This plate closes the back of a robot's cast foot and carries every plug between the robot and its cabinet. Measured from the plate's centre, seen from outside, the foot has an opening of 348 x 172 mm and M6 threads at (±187, -100), (±187, 0), (±187, 100) and (±62, ±100), with room for a plate of 430 x 240 mm; a foam seal lies between, held at 2 mm by a spacer at each screw. The plate holds two upright sockets (cutout 36 x 112 mm, four M4 at ±16, ±65 from the socket's centre, levers 54 mm wide), an M6 earth stud, and inside a 110 x 120 mm circuit board on four M3 spacers 100 x 110 mm apart, which earth the cable screens, in a dry hall; 100 are needed a year.

Everything here is holes in a flat sheet, so I laser cut it from 2.5 mm DC01 with no bends. The outline is 400 x 226 mm with 8 mm corners, which covers the opening by 26 mm at the sides and 27 mm above and below, enough for the seal and its screws. The ten screws are at most 125 mm apart, so the thin sheet stays down on the foam.

The parts behind must fit the 348 mm opening. The board goes left, centred at x = -105, and ends 14 mm inside the opening's edge. The sockets stand at x = 10 and x = 90, which leaves 26 mm between their levers for fingers. The earth stud sits at (148, -55), outside the second socket. The plate is powder coated, but the earth point and the board spacers' seats are masked, because current and cable screens must reach bare steel there.

The part in CadQuery (millimetres):

```python
"""Connector plate."""

import cadquery as cq

CLEARANCE = {3: 3.4, 4: 4.5, 6: 6.6, 8: 9, 10: 11, 12: 13.5, 16: 17.5, 20: 22}
PANEL_WIDTH = 400
PANEL_HEIGHT = 226
PANEL_SHEET = 2.5
BOARD_SIZE = (110, 120, 1.6)
BOARD_AT = (-105, 0)
POWER_SOCKET_X = 90
SIGNAL_SOCKET_X = 10
SOCKET_CUTOUT = (36, 112)


def both(points):
    """Each point and its mirror image across x = 0."""
    return [(s * x, y) for x, y in points for s in (-1, 1)]


SIDES = (-1, 1)

PANEL_BOLTS = both([(187, -100), (187, 0), (187, 100), (62, -100), (62, 100)])

SOCKET_BOLTS = both([(16, -65), (16, 65)])  # size 24 B bulkhead housing: 32 x 130
BOARD_BOLTS = both([(BOARD_SIZE[0] / 2 - 5, s * (BOARD_SIZE[1] / 2 - 5)) for s in SIDES])
EARTH_AT = (148, -55)

SOCKETS_X = (POWER_SOCKET_X, SIGNAL_SOCKET_X)

cutouts = (
    cq.Workplane("XY")
    .pushPoints([(at, 0) for at in SOCKETS_X])
    .box(*SOCKET_CUTOUT, PANEL_SHEET, centered=(True, True, False))
    .edges("|Z")
    .fillet(3)
)

result = (
    cq.Workplane("XY")
    .box(PANEL_WIDTH, PANEL_HEIGHT, PANEL_SHEET, centered=(True, True, False))
    .edges("|Z")
    .fillet(8)
    .cut(cutouts)
    .faces(">Z")
    .workplane(origin=(0, 0, 0))
    .pushPoints(PANEL_BOLTS + [EARTH_AT])
    .hole(CLEARANCE[6])
    .pushPoints([(BOARD_AT[0] + x, BOARD_AT[1] + y) for x, y in BOARD_BOLTS])
    .hole(CLEARANCE[3])
    .pushPoints([(at + x, y) for at in SOCKETS_X for x, y in SOCKET_BOLTS])
    .hole(CLEARANCE[4])
)
```
